- One of two blades of a drone rotor that turns anticlockwise seen from above.
- Pivot: 10 mm shoulder screw, parallel to the rotor's axis and 43 mm from it. The blade swings 98° each way to stow.
- It sits between two plates 18 mm apart, with a 1.5 mm washer on each side.
- A hub spacer, 47 mm across, stands on the rotor's axis.
- The next rotor's axis, with equal blades, is 1,431 mm away.
- Two blades together must lift 152 N at 1,600 rpm and 240 N at 2,000 rpm. The motor gives 12 N m continuously and 20 at peak.
- Rain, grit, fertiliser, 0 to 40 °C.
- 80,000 a year; a low piece price matters more than the last gram.

PA6-GF30 is tough and cheap to mould but not very stiff, so the section has to resist twist. Its camber line turns up again before the trailing edge. The thickest point lies a tenth of the chord back along the outer blade, which brings the mass forward.

The blade reaches 643 mm out from its pivot, and the swept tip's rear corner trails 54 mm behind that line, so it runs 688 mm from the rotor's axis. That makes a 1,376 mm rotor and leaves 55 mm to the next. The chord is 90 mm at its widest and still 82 mm near the swept tip. Pitch falls from 15.5° to 7°.

The eye is 15 mm thick, to fill the gap between the washers, and 38 mm across, which clears the spacer by 0.5 mm. I estimate 218 g, centred 0.31 m out. At 2,000 rpm it pulls 0.218 x 0.31 x 209² = 3.0 kN, or 20 MPa on the pivot.

Pockets core the eye, and four flutes core the shank from below, leaving about 3.8 mm of skin. The 6.2 mm crest stays solid, so voids must be looked for. A whirl test comes before flight.

The part in CadQuery (millimetres):

```python
"""CCW blade."""

import math
import cadquery as cq

PIN_D = 10
CORNER_R = 1  # inside corners of mouldings
BLADE_EYE_R = 19
BLADE_ROOT_T = 15
BLADE = [(0, 33, 0, 13.4, 0, 16.5, 0.6), (25, 37, 0, 13.4, 0, 17.5, 0.7), (52, 47, 5, 12, 0, 21, 1), (86, 68, 12.5, 9.6, 1, 26.5, 1.7), (130, 84, 15.5, 7.5, 3, 31.5, 2.3), (200, 90, 15.5, 6.2, 7, 34, 2.5), (300, 88, 14.5, 6.2, 12.5, 32, 4),
         (420, 84, 12, 6.2, 19.5, 30, 4.5), (520, 82, 9.5, 6.2, 25, 28, 4.5), (580, 82, 8, 5.8, 27, 28, 4.5), (608, 72, 7.5, 4.8, 25, 18, 4.5), (628, 52, 7, 3.2, 21, -2, 3.5), (643, 26, 7, 2, 16, -28, 3)]
BLADE_CAMBER, BLADE_REFLEX = 0.22, 0.9  # the camber line turns up again before the trailing edge, so that the air does not twist the blade
BLADE_FLUTES, FLUTE_W, FLUTE_SKIN = [((16.5, -12), (115, -9.5)), ((20.5, -4), (160, 4)), ((20.5, 4), (185, 15.5)), ((16.5, 11.5), (175, 24.5))], 5, 3.8  # they core the shank from below


def sin(degrees):
    return math.sin(math.radians(degrees))


def cos(degrees):
    return math.cos(math.radians(degrees))


def tan(degrees):
    return math.tan(math.radians(degrees))


def rib(a, b, width, z0, z1, draft=1.0):
    """A round-ended rib from a to b, as wide as given at z0."""
    (ax, ay), (bx, by) = a, b
    length = math.hypot(bx - ax, by - ay)
    end_width = width - 2 * abs(z1 - z0) * tan(draft)
    plane = cq.Plane(origin=((ax + bx) / 2, (ay + by) / 2, z0), xDir=(bx - ax, by - ay, 0), normal=(0, 0, 1))
    return (
        cq.Workplane(plane)
        .slot2D(length + width, width)
        .workplane(offset=z1 - z0)
        .slot2D(length + end_width, end_width)
        .loft()
    )


def aerofoil_point(station, f, side, hand):
    """At the fraction f of the chord: on the back (side 1), the face (-1) or the camber line (0)."""
    x, chord, pitch, thick, rise, lead, fineness = station
    crest = 1 / (1 + 2 * fineness)  # a tenth of the chord along the outer blade, which brings the mass forward
    half = thick / 2 * math.sqrt(abs(f) / crest) * (abs(1 - f) / (1 - crest)) ** fineness + 0.5 * f
    u, v = lead - f * chord, BLADE_CAMBER * min(1, pitch / 6) * chord * (f * (1 - f) * (BLADE_REFLEX - f) - 0.09) + side * half
    return cq.Vector(x, hand * (u * cos(pitch) - v * sin(pitch)), rise + u * sin(pitch) + v * cos(pitch))


def aerofoil(station, hand):
    steps = [(k / 8) ** 2 for k in range(9)]
    points = [*(aerofoil_point(station, f, 1, hand) for f in reversed(steps)), *(aerofoil_point(station, f, -1, hand) for f in steps[1:])]
    return cq.Wire.assembleEdges([cq.Edge.makeSpline(points, parameters=list(range(len(points)))), cq.Edge.makeLine(points[-1], points[0])])


def even(rows, count):
    """Rows at even steps, on curves that pass through the given ones and never overshoot them."""
    rates = [[(v - u) / (b[0] - a[0]) for u, v in zip(a, b)] for a, b in zip(rows, rows[1:])]
    slopes = [rates[0], *([2 * p * q / (p + q) if p * q > 0 else 0 for p, q in zip(a, b)] for a, b in zip(rates, rates[1:])), rates[-1]]

    def row(x):
        k = sum(r[0] < x for r in rows[1:-1])
        h = rows[k + 1][0] - rows[k][0]
        t = (x - rows[k][0]) / h
        return [(1 + 2 * t) * (1 - t) ** 2 * a + t * (1 - t) ** 2 * h * p + t * t * (3 - 2 * t) * b + t * t * (t - 1) * h * q for a, b, p, q in zip(rows[k], rows[k + 1], slopes[k], slopes[k + 1])]

    return [row(rows[0][0] + (rows[-1][0] - rows[0][0]) * i / count) for i in range(count + 1)]


BLADE_STATIONS = even(BLADE, 28)


def blade_skin(hand):
    return cq.Workplane(obj=cq.Solid.makeLoft([aerofoil(station, hand) for station in BLADE_STATIONS]))


def blade_form(hand):
    """The blade with its eye, which is cored from both sides."""
    r, z = BLADE_EYE_R, BLADE_ROOT_T / 2
    bore_r = (PIN_D + 0.2) / 2
    pockets = (
        cq.Sketch()
        .circle(r - 2.8)
        .circle(PIN_D / 2 + 3.3, mode="s")
        .rect(2 * r, 2.6, mode="s")
        .rect(2.6, 2 * r, mode="s")
        .vertices()
        .fillet(1.2)
    )
    cores = (
        cq.Workplane("XY", origin=(0, 0, -z))
        .placeSketch(pockets)
        .extrude(z - 1.8, taper=1.5)
        .edges(">Z")
        .fillet(CORNER_R)
    )
    vane = blade_skin(hand).cut(cq.Workplane("XY", origin=(0, 0, -z)).circle(r - 1.5).extrude(2 * z))
    return (
        cq.Workplane("XZ")
        .polyline([(-bore_r, -z), (0.15 - r, -z), (-r, -1), (-r, 1), (0.15 - r, z), (-bore_r, z)])
        .close()
        .revolve(360, (0, 0), (0, 1))
        .cut(cores)
        .cut(cores.mirror("XY"))
        .union(vane)
    )


def blade_flutes(hand):
    flutes = cq.Workplane("XY")
    for ends in BLADE_FLUTES:
        flutes = flutes.union(rib(*((x, hand * y) for x, y in ends), FLUTE_W, -15, 20))
    return flutes.intersect(blade_skin(hand).translate((0, 0, -FLUTE_SKIN)))


hand = 1

result = blade_form(hand).cut(blade_flutes(hand))
```
